Half of a case's lid is to hold flat cables and cards up to 5 mm thick, visible and reachable with the lid raised. You are designing the panel that keeps them in. It also closes the accessory cavities below it when the case is shut, so up to 15 N can press on it.

Datum: centre of the lid's outline, y toward the hinge. Round the hinge side and both short sides, the panel's edge is caught by a sewn tape. The tape folds down the lid's wall along a line of 219.4 x 155.4 mm with 23.7 mm corners, and laps 6 mm onto the panel. The mouth faces away from the hinge. There a 15 mm elastic runs from y = -20 to -5 mm and rests on a 6 mm pad that ends at y = -5. Only 0.5 mm is free between the panel and the cavities. Quantity: 50,000 a year.

The contents should show and the panel must give a little, so it is stretch mesh, 0.5 mm thick. The pad already sets the pocket's depth at 6 mm, so the panel can stay flat: no darts, no forming, just one cut from the roll on a steel-rule die.

Its outline follows the tape's fold line exactly, 219.4 mm wide with 23.7 mm corners. The tape then covers 6 mm of it on those three sides and carries the seam, since a cut mesh edge would not hold stitches.

On the mouth's side the panel is cut straight at y = -13. That puts 8 mm of it on the elastic, enough for a seam, while the rest of the elastic stays single and lies on the pad to shut the pocket. From mouth to hinge the panel measures 90.7 mm.

The model, in FreeCAD:

```python
"""Pocket mesh. A flat panel of stretch mesh from the pad to the hinge, so that its mouth is uppermost in the raised lid."""

from math import cos, radians, tan
import FreeCAD as App
import Part
from FreeCAD import Vector

LENGTH, HEIGHT, CORNER, DRAFT = 232, 168, 30, 4
WALL = 5  # one laminated sheet: PU leather 0.5, EVA foam 4 and knit 0.5
SLOPE = tan(radians(DRAFT))
CLOTH = 0.5
PAD_EDGE = -5
HEM_LAP = 8
POCKET_R = 0.5
POCKET_LEG = 4
POCKET_IN = (WALL + CLOTH + POCKET_R) / cos(radians(DRAFT)) + POCKET_LEG * SLOPE

bottom = PAD_EDGE - HEM_LAP
top = HEIGHT / 2 - POCKET_IN
width = LENGTH - 2 * POCKET_IN

mesh = Part.makeBox(width, top - bottom, CLOTH, Vector(-width / 2, bottom, 0))
corners = [
    e for e in mesh.Edges
    if e.CenterOfMass.y > top - 1e-4 and abs(e.CenterOfMass.z - CLOTH / 2) < 1e-4
]
mesh = mesh.makeFillet(CORNER - POCKET_IN, corners)

result = mesh
Part.show(result)
```
